- Gives grip and a quiet run to one of the two wheels of a 360 g ball-shaped pet robot, on hard floors and short carpet.
- Datum: the wheel axis and the seat's inner edge (z = 0, outward positive). The robot's centre is at z = -20.
- Wheel: ABS, with a seat of 41.1 mm radius at z = 0 and 41.2 at z = 6. It has 20 lengthwise keys, 0.4 mm high and 4 degrees (2.9 mm) wide, and ends at a shoulder of 42.3 mm radius.
- Rolling diameter: 90 mm.
- When the robot lies on its side it must roll back. No point of the tread may be more than 51 mm from the robot's centre.
- Claws and teeth pull at it; it must not come off.
- 60,000 a year.

A tread 6 mm wide and 45 mm in radius would have its outer corner √(26² + 45²) = 52 mm from the robot's centre, too far. So only the inner 1.6 mm runs at full radius. From there a crown falls to 42.9 mm at the outer edge, which is 50.2 mm from the centre.

For grip there are two rows of 50 blocks, staggered by half a pitch. On a hard floor only the inner row touches, and the wheel dips just 0.02 mm between its blocks; the outer row helps on carpet. They are about 2.7 mm long, and 1.2 mm high on the inner side, falling to 0.7 at the outer edge, where the band beneath still needs 1 mm. Over the keys it has only 0.6 mm there, but they are just 2.9 mm wide, and the TPE reaches them from both sides.

A stretched-on tyre could be clawed off. This one is a TPE that bonds to ABS, moulded straight over the wheel. It fills the spaces between the keys, which take the drive, and ends against the shoulder.

The model, in build123d:

```python
"""Tread. Here z runs outward from the robot's centre, so the seat's inner edge is at z = 20."""

import functools
import math
from build123d import *

TREAD_R = 45
DRAFT = 0.6
TREAD_Z, TREAD_W, BLOCKS, BLOCK_PHASE = 20, 6, 50, 0
CROWN_Z, BLOCK_RADII, ROOT_RADII = 21.6, (TREAD_R, 44.2, 42.9), (43.8, 43.1, 42.2)
SEAT_R = 41.2
RIDGE = (0.4, 4)
RIDGE_N = 20


def polar(r, degrees):
    return r * math.cos(math.radians(degrees)), r * math.sin(math.radians(degrees))


def lean(height, draft=DRAFT):
    return height * math.tan(math.radians(draft))


def outline(points, plane=Plane.XZ):
    """A closed sketch through points; a pair of points is an arc through the first to the second."""
    with BuildSketch(plane) as sketch:
        with BuildLine():
            here = points[0]
            for point in (*points[1:], points[0]):
                if isinstance(point[0], tuple):
                    ThreePointArc(here, *point)
                    here = point[1]
                elif point != here:
                    Line(here, point)
                    here = point
        make_face()
    return sketch.sketch


def sector(radii, middle, half, plane=Plane.XY):
    """A ring's sector, half degrees to each side of middle."""
    inner, outer = radii
    return outline([polar(inner, middle - half), polar(outer, middle - half), (polar(outer, middle), polar(outer, middle + half)),
                    polar(inner, middle + half), (polar(inner, middle), polar(inner, middle - half))], plane)


SEAT = [(SEAT_R - lean(TREAD_W), TREAD_Z), (SEAT_R, TREAD_Z + TREAD_W)]


def tread_keys(mode):
    height, angle = RIDGE
    with BuildPart(mode=Mode.PRIVATE) as key:
        revolve(outline([*[(r - 0.5, z) for r, z in SEAT], *[(r + height, z) for r, z in SEAT[::-1]]]), Axis.Z, angle)
    with PolarLocations(0, RIDGE_N):
        add(key.part, mode=mode)


def tread_band(radii):
    """From the wheel's seat out to a crown of those radii."""
    edge = TREAD_Z + TREAD_W
    with BuildPart() as band:
        revolve(outline([SEAT[0], (radii[0], TREAD_Z), (radii[0], CROWN_Z), ((radii[1], (CROWN_Z + edge) / 2), (radii[2], edge)), SEAT[1]]), Axis.Z)
    return band.part


@functools.cache
def make_tread():
    """Moulded over the wheel's keyed seat and against its shoulder."""
    middle, pitch = TREAD_Z + TREAD_W / 2, 360 / BLOCKS
    with BuildPart() as tread:
        for row, z in enumerate((TREAD_Z, middle)):
            with BuildSketch(Plane.XY.offset(z)):
                with PolarLocations(0, BLOCKS, BLOCK_PHASE + row * pitch / 2):
                    add(sector((ROOT_RADII[2] - 0.3, TREAD_R + 1), 0, 0.24 * pitch))
            extrude(amount=TREAD_W / 2)
        add(tread_band(BLOCK_RADII), mode=Mode.INTERSECT)
        add(tread_band(ROOT_RADII))
        tread_keys(Mode.SUBTRACT)
    return tread.part


result = make_tread()
```
